A servo motor's power lead enters its housing here and gets pulled and twisted by fitters. Datum: the midpoint between two M2.5 threads, 21 mm apart, on the motor's flat top.

- Lead: 7.5 mm, leaving forwards, in a rubber grommet 10 mm wide, to be squeezed to 9.4 mm. A crimped ferrule behind it, 8.2 mm across flats, has a flange 12 × 9.6 × 1 mm. Lead, ferrule and plug come ready assembled.
- Plug: points down into a window 9.4 mm in front of the datum. Its two ears reach 8.8 mm to each side, with grooves 1.4 mm wide and 0.95 mm deep.
- Screws pass through flanged steel sleeves, 4.5 mm across and 12 mm long, which stand on the flat.
- Foam gasket, 1.5 mm, to be squeezed to 1 mm.
- Room: 20 mm high; 5 mm behind the datum another outlet begins.
- The inside is filled with resin. 400 V, IP55, frame at 95 °C.
- 20,000 a year.

The lead comes finished with its plug, so it cannot be threaded through a hole. The outlet is a hood, open below, with a notch in its front wall: lead, grommet, ferrule and plug drop in together and are potted.

V0-grade PBT with 30% glass suits the voltage and heat. Two hooks trap the ferrule's rectangular flange behind the front wall, so pull, push and twist go into the moulding and not into the wires. Two ribs enter the plug's grooves and set it over the window.

The hood is 28 × 25 mm with 1.8 mm walls and stands 14.4 mm above the flat. It ends 3.5 mm behind the screws, clear of the next outlet. Feet 1 mm high round the sleeves set the gasket's squeeze, and the steel sleeves take the screw force, so the plastic cannot creep loose.

Notch, hooks and ribs all open downwards. One core forms them, and the mould parts at the rim.

The part in build123d (millimetres):

```python
"""Power outlet. z points up from its gasket, y to the motor's rear; the brief's datum lies at y = 9, z = -1.

WINDOW_Z, OUTLET_Z and FERRULE_Z are depths behind the motor's mounting face.
"""

import math
from functools import cache
from build123d import *

WINDOW_Z = 98.6
OUTLET_W, OUTLET_L, OUTLET_H, OUTLET_WALL, OUTLET_BEVEL = 28, 25, 13.4, 1.8, (4.5, 3.3)
OUTLET_Z = 99
OUTLET_SCREW_X = 10.5
OUTLET_SCREW_Y = 9
OUTLET_SEAT = 10.4
OUTLET_FOOT = 1
FOOT_D = 6.2
LIMITER_D = 4.5
POWER_LEAD_H = 6.2
GROMMET_D = 9.4
FERRULE_Z = OUTLET_Z - OUTLET_L / 2 + OUTLET_WALL + 0.3
FERRULE_AF = 8.2
FERRULE_FLANGE = (12, 9.6, 1)
GUIDE_T = 1.1
GUIDE_X = 8
OUTLET_SCREWS = [(side * OUTLET_SCREW_X, OUTLET_SCREW_Y) for side in (1, -1)]


def outline(corners, plane=Plane.XY):
    """A polygon through (u, v) or (u, v, corner radius)."""
    with BuildSketch() as s:
        Polygon(*[c[:2] for c in corners], align=None)
        for radius in {c[2] for c in corners if len(c) == 3}:
            rounded = [c[:2] for c in corners if c[2:] == (radius,)]
            fillet([v for v in s.vertices() if any(math.dist((v.X, v.Y), c) < 1e-6 for c in rounded)], radius)
    return plane * s.sketch


def circles(diameter, *centres):
    with BuildSketch() as s:
        with Locations(*centres or [(0, 0)]):
            Circle(diameter / 2)
    return s.sketch


def rectangles(width, height, radius, *centres):
    with BuildSketch() as s:
        with Locations(*centres or [(0, 0)]):
            RectangleRounded(width, height, radius)
    return s.sketch


def prism(sketch, start, end, angle=0, true_at=None):
    """The sketch from z = start to z = end, narrowing that way by the draft angle."""
    neutral, solids = Plane.XY.offset(start if true_at is None else true_at), []
    for face in sketch.faces():
        with BuildPart() as p:
            extrude(Plane.XY.offset(start) * face, amount=end - start, dir=(0, 0, 1))
            if angle:
                draft([f for f in p.faces() if abs(f.normal_at().Z) < 0.5], neutral, angle if end > start else -angle)
        solids += p.solids()
    return Part(solids)


def outlet_roof(inset):
    """All that lies under the outlet's bevelled top."""
    (run, drop), half, top = OUTLET_BEVEL, OUTLET_W / 2, OUTLET_H - inset
    ridge = half - run - inset / 3
    with BuildPart() as p:
        extrude(outline([(-ridge - 2 * run, -2), (ridge + 2 * run, -2), (ridge + 2 * run, top - 2 * drop), (ridge, top), (-ridge, top),
                         (-ridge - 2 * run, top - 2 * drop)], Plane.XZ), amount=OUTLET_L, both=True)
    return p.part


def outlet_corners(room):
    return rectangles(12, 12, room, *[(side * (OUTLET_SCREW_X + 6 - room), OUTLET_SCREW_Y + 6 - room) for side in (1, -1)])


def outlet_guides():
    """Two hooks take the ferrule's flange against the front wall, and two ribs the ears of the plug"""
    width, _, thick = FERRULE_FLANGE
    x, y, front = width / 2 + 0.2, FERRULE_Z - OUTLET_Z + thick + 0.2, -OUTLET_L / 2
    hook = [(x, front), (x + GUIDE_T, front), (x + GUIDE_T, y + GUIDE_T), (FERRULE_AF / 2 + 0.4, y + GUIDE_T), (FERRULE_AF / 2 + 0.4, y), (x, y)]
    with BuildSketch() as s:
        add(outline(hook))
        add(outline([(-u, v) for u, v in hook[::-1]]))
        add(rectangles(10, GUIDE_T, 0.3, *[(side * (GUIDE_X + 5), WINDOW_Z - OUTLET_Z) for side in (1, -1)]))
    return s.sketch


@cache
def outlet_hollow():
    with BuildSketch() as plan:
        RectangleRounded(OUTLET_W - 2 * OUTLET_WALL, OUTLET_L - 2 * OUTLET_WALL, 0.8)
        add(outlet_corners(4.1), mode=Mode.SUBTRACT)
    with BuildPart() as p:
        add(prism(plan.sketch, 0, OUTLET_H, 1.5))
        add(outlet_roof(OUTLET_WALL), mode=Mode.INTERSECT)
        add(prism(outlet_guides(), OUTLET_H, 0, 0.6, true_at=POWER_LEAD_H), mode=Mode.SUBTRACT)
    return p.part


def lead_notch(grip=0):
    """The lead's way through the front wall is open toward the gasket, so that the finished lead drops in"""
    r = GROMMET_D / 2 + grip
    with BuildSketch() as s:
        Polygon((-r - 0.3, 0), (r + 0.3, 0), (r, POWER_LEAD_H), (-r, POWER_LEAD_H), align=None)
        with Locations((0, POWER_LEAD_H)):
            Circle(r)
    return Plane.XZ.offset(OUTLET_L / 2) * s.sketch


with BuildPart() as p:
    add(prism(rectangles(OUTLET_W, OUTLET_L, 1.5), 0, OUTLET_H + 1, 1.5))
    add(outlet_roof(0), mode=Mode.INTERSECT)
    add(outlet_hollow(), mode=Mode.SUBTRACT)
    add(prism(outlet_corners(2.9), OUTLET_H + 1, OUTLET_SEAT, 2), mode=Mode.SUBTRACT)
    # Feet that limit the gasket's squeeze, round the steel sleeves that the screws clamp
    add(prism(circles(FOOT_D, *OUTLET_SCREWS), 0, -OUTLET_FOOT, 3))
    add(prism(circles(LIMITER_D - 0.04, *OUTLET_SCREWS), -OUTLET_FOOT, OUTLET_SEAT), mode=Mode.SUBTRACT)
    extrude(lead_notch(), amount=OUTLET_WALL + 0.5, dir=(0, 1, 0), mode=Mode.SUBTRACT)

result = p.part
```
